Job: hold and seal four motor leads where they pass the thin wall of a junction cap on a robot arm.

The wall is milled aluminium, 4 mm thick, with a notch 12 mm wide that starts at the cap's sealing face and runs 38 mm deep. Measured from that face, on the notch's centreline, the leads are at 6.2 mm (5.5 mm diameter), 14.7 mm (7 mm), 23.7 mm (6 mm) and 31.7 mm (5 mm). The cap is screwed down on a flat rubber gasket, 0.8 mm thick when squeezed, which runs across the notch's open end. The leads' plugs are already on. The cap must come off without disconnecting them.

The leads don't move against the cap in service. Workshop dust, 5 to 40 °C. We need 300 a year and don't want to pay for tooling.

With still leads and a thin wall, a flat plug of rubber does the job by friction. It is laser-cut from 4 mm nitrile sheet, flush with both sides of the wall, and needs no tool.

It is 13.44 mm wide for the 12 mm notch, a 10.7% squeeze, and 38.4 mm long for the 38 mm depth. The squeeze holds the piece and closes the holes, which are cut to the leads' own diameters.

Each hole has a 0.4 mm slit to the same long edge, so the finished leads are pushed in sideways; the notch's wall then keeps the slits shut. At least 2.2 mm of rubber remains between neighbouring holes. There are no lips, so a hard pull on a lead could draw the plug out.

CAD program (CadQuery, mm):

```python
"""Cap grommet."""

import cadquery as cq

GASKET_SET = 0.8
SLIT = 0.4
CAP_WALL = 4
CAP_NOTCH = (12, 38)
CAP_GROMMET_SQUEEZE = 1.12
CAP_LEADS = {"J4 power": (7, 5.5), "J3 power": (15.5, 7), "J3 encoder": (24.5, 6), "J4 encoder": (32.5, 5)}  # height over the face under the cap's gasket, and size of each lead


def slit_hole(d, u, edge):
    """A cable's hole in a grommet, with the slit that it is pushed in by."""
    hole = cq.Workplane("XY").center(u, 0).circle(d / 2).extrude(CAP_WALL)
    slit = cq.Workplane("XY").center(u, edge / 2).rect(SLIT, edge).extrude(CAP_WALL)
    return hole.union(slit)


def cap_grommet():
    """Grips the J3 and J4 leads in their notch of the junction cap, whose sealing face is at x = 0"""
    wide, high = CAP_NOTCH
    grommet = cq.Workplane("XY").box(high + SLIT, wide * CAP_GROMMET_SQUEEZE, CAP_WALL, centered=(False, True, False))
    for over, d in CAP_LEADS.values():
        grommet = grommet.cut(slit_hole(d, over - GASKET_SET, wide))
    return grommet


result = cap_grommet()
```
